The outer shells of an indoor robot hang from its waist, and their lower end must be kept from swaying while it is free to sit several millimetres high or low. Four of these parts, 800 a year, reach down from the inside of the lower shell's top; taking that face as datum, each finds a rubber grommet of 17 mm bore whose lips lie 8 and 15 mm below, and on the same axis the shell has a 6.6 mm hole with an M6 thread from 4.25 to 9 mm above the face, which also has to hold the two shells together. Fitters lower the shells blind over the chassis, and knees and chairs push against them.

This is a plain round peg, turned from bright aluminium bar, with a 6.6 mm bore right through. One long M6 screw can then hold the peg and join both shells, which saves separate fixings.

It is 16 mm in diameter, so the grommet leaves 0.5 mm all round: it slides, and the rubber stops the sway.

The peg is 30 mm long and its full diameter reaches 24 mm down. At rest that is 9 mm past the grommet's lower lip, so the shell can sit 9 mm high and the peg still fills the grommet.

The last 6 mm taper to 12 mm, which finds the 17 mm bore when the shell comes down up to 2.5 mm off. The 12 mm end face is still wider than an M6 button head, so the head passes the grommet too. A 0.5 mm chamfer breaks the upper edge.

The part in CadQuery (millimetres):

```python
"""Guide peg, drawn upside down: z = 0 is the end that meets the inside of the lower shell's top, and z runs down to the nose, which finds the chassis's grommet."""

import cadquery as cq

PEG_D = 16
PEG_L = 30
PEG_LEAD = 2
CLEAR = {3: 3.4, 4: 4.5, 5: 5.5, 6: 6.6, 8: 9}  # ISO 273 clearance holes


def turned(profile):
    """A round piece from its (radius, z) corners."""
    return cq.Workplane("XZ").polyline(profile).close().revolve(360, (0, 0), (0, 1))


a, r = CLEAR[6] / 2, PEG_D / 2

result = turned([(a, 0), (r - 0.5, 0), (r, 0.5), (r, PEG_L - 3 * PEG_LEAD), (r - PEG_LEAD, PEG_L), (a, PEG_L)])
```
